- Needed: 1,500 a year, to fix a robot's wrist joint to the end of its forearm tube. The seam doesn't turn in use.
- z = 0 is the wrist housing's 75 mm face, z toward the tube.
- The housing has a recess 71.4 mm wide and 6 mm deep. Eight M3 hexagon screws already stand in its floor, on a 62 mm circle at 36° spacing with 0° and 180° empty. Their washers are 6 mm across, and washer and head are 2.5 mm high. They can't be taken out once the wires are in.
- A radial M3 screw at 0°, z = −3.2, fixes the angle.
- Tube: 75 mm outside, bored to 70 mm over 21 mm, end face at z = 8.5. A 3 mm cross pin, 6 mm long, enters flush from outside at z = 14.5, 180°.
- A rubber ring, 68.8 mm bore and 5 mm high, seals the seam.
- Wires need 40 mm on the axis.
- Bending: 45 N m.

Because the screws stay in the housing, the flange must pass over their heads and then lock. Eight 7 mm holes let the washers through, and 3.4 mm slots run from them over 12°, so a twist brings every screw home. A groove 4.5 mm high, cut in to a 54 mm hub, gives a flat spanner room over the 2.5 mm heads.

That hub is the weakest section. With its 44 mm bore it has 8,650 mm³, so 45 N m makes 5 MPa. 6061-T6 is ample. The part is turned from thick tube, then the keyholes are milled.

The 71.28 mm spigot bears on the recess floor, and the shoulder stands 0.2 mm clear. On the other side a 69.76 mm spigot, 20 mm long, is bonded into the tube. Its wall is nearly 6 mm, so the pin's hole ends blind. A 70 mm step, 0.5 mm high, stretches and centres the rubber ring.

The model, in CadQuery:

```python
"""Forearm flange."""

import math
import cadquery as cq

PITCH = {2: 0.4, 3: 0.5, 4: 0.7, 6: 1, 8: 1.25}  # ISO 261 coarse threads
CLEAR = {2: 2.4, 3: 3.4, 4: 4.5, 6: 6.6, 8: 8.5}  # clearance holes
LEAD_IN = 0.5  # chamfer of bores and spigots
EDGE = 0.3  # broken edge
RECESS, RECESS_PLAY = 6, 0.12  # depth of the recess that takes a flange's spigot, and its play on the diameter
SEAM_RELIEF = 0.2  # a flange bears only on the recess's floor, under its screws; its shoulder stands this far off the rim
ALIGN_Z = 3.2
ALIGN_THREAD = 5.5
RING_SEAT_R = 35


class Small:
    """The three wrist joints."""

    r = 37.5  # barrel and port radius
    rim, gap = 2, 4.5  # bright rim of the output flange; spanner gap under the flat ring
    spigot_r, hub_r = 35.7, 27  # output flange
    screw, screw_r, screw_places = 3, 31, 10  # coupling: the two places in line with the barrel stay empty
    washer_t = 0.5
    keyhole_d, twist = 7, 12


Small.well_z = Small.rim - Small.washer_t  # floor of the rubber ring's step
Small.screw_angles = [360 * k / Small.screw_places for k in range(Small.screw_places) if k % (Small.screw_places // 2)]
TUBE_LAP, LAP_CUT, GLUE_LINE = 20, 0.5, 0.12  # each tube end is bored true over this lap, bonded on a spigot and butted against a shoulder
FORE_R, FORE_BORE_R, FORE_COLLAR = 37.5, 34.5, 2
FORE_PIN_D, FORE_PIN_L, FORE_PIN_Z = 3, 6, 6  # through the forearm's wall into blind holes
FORE_SPIGOT_R, FORE_SPIGOT_BORE_R = FORE_BORE_R + LAP_CUT - GLUE_LINE, 29
FORE_START = Small.rim + Small.gap + FORE_COLLAR


def polar(r, angle):
    return r * math.cos(math.radians(angle)), r * math.sin(math.radians(angle))


def chamfered(profile):
    """The corners of a turned profile; a third number at a corner is its chamfer."""
    points = []
    for k, corner in enumerate(profile):
        if len(corner) == 2:
            points.append(corner)
            continue
        for other in (profile[k - 1], profile[(k + 1) % len(profile)]):
            share = corner[2] / math.dist(corner[:2], other[:2])
            points.append(tuple(c + (o - c) * share for c, o in zip(corner[:2], other)))
    return points


def turned(profile):
    """A profile of (radius, z), revolved about z."""
    return cq.Workplane("XZ").polyline(chamfered(profile)).close().revolve(360, (0, 0, 0), (0, 1, 0))


def band(inner, outer, low, high):
    return [(inner, low), (outer, low), (outer, high), (inner, high)]


def drill_depth(d, thread):
    return thread + 2.5 * PITCH[d]


def coupling_spigot(j):
    return [(j.spigot_r - RECESS_PLAY / 2, -RECESS, LEAD_IN), (j.spigot_r - RECESS_PLAY / 2, SEAM_RELIEF), (j.r, SEAM_RELIEF, EDGE)]


def alignment_thread(j):
    """A blind tapped hole, inward from the spigot's wall."""
    wall = cq.Workplane("YZ", origin=(j.spigot_r, 0, -ALIGN_Z))
    thread = wall.circle(3 / 2).extrude(-ALIGN_THREAD)
    drill = wall.circle((3 - PITCH[3]) / 2).extrude(-drill_depth(3, ALIGN_THREAD))
    return thread.union(drill)


def keyhole(j):
    """The keyhole at angle 0: a curved slot that ends in the middle of a round hole."""
    height = RECESS + j.rim
    half = CLEAR[j.screw] / 2
    inner, outer = j.screw_r - half, j.screw_r + half
    plane = cq.Workplane("XY", origin=(0, 0, -RECESS))
    slot = (
        plane.moveTo(inner, 0)
        .threePointArc((j.screw_r, -half), (outer, 0))
        .threePointArc(polar(outer, j.twist / 2), polar(outer, j.twist))
        .lineTo(*polar(inner, j.twist))
        .threePointArc(polar(inner, j.twist / 2), (inner, 0))
        .close()
        .extrude(height)
    )
    return slot.union(plane.moveTo(*polar(j.screw_r, j.twist)).circle(j.keyhole_d / 2).extrude(height))


def forearm_flange_profile():
    bore, top = Small.hub_r - 5, FORE_START + TUBE_LAP
    return [(bore, -RECESS, 1), *coupling_spigot(Small), (Small.r, FORE_START, EDGE), (FORE_SPIGOT_R, FORE_START), (FORE_SPIGOT_R, top, 1),
            (FORE_SPIGOT_BORE_R, top, EDGE), (FORE_SPIGOT_BORE_R, FORE_START + 3), (bore, FORE_START + 3, 1)]


def make_forearm_flange():
    flange = turned(forearm_flange_profile())
    flange = flange.cut(turned(band(Small.hub_r, Small.r + 1, Small.rim, Small.rim + Small.gap)))  # room for the screw heads
    flange = flange.cut(turned(band(RING_SEAT_R, Small.r + 1, Small.well_z, Small.rim)))  # step for the flat ring
    hole = keyhole(Small)
    for angle in Small.screw_angles:
        flange = flange.cut(hole.rotate((0, 0, 0), (0, 0, 1), angle))
    flange = flange.cut(alignment_thread(Small))
    pin = cq.Workplane("YZ", origin=(-FORE_R, 0, FORE_START + FORE_PIN_Z)).circle(FORE_PIN_D / 2).extrude(FORE_PIN_L)
    return flange.cut(pin)


result = make_forearm_flange()
```
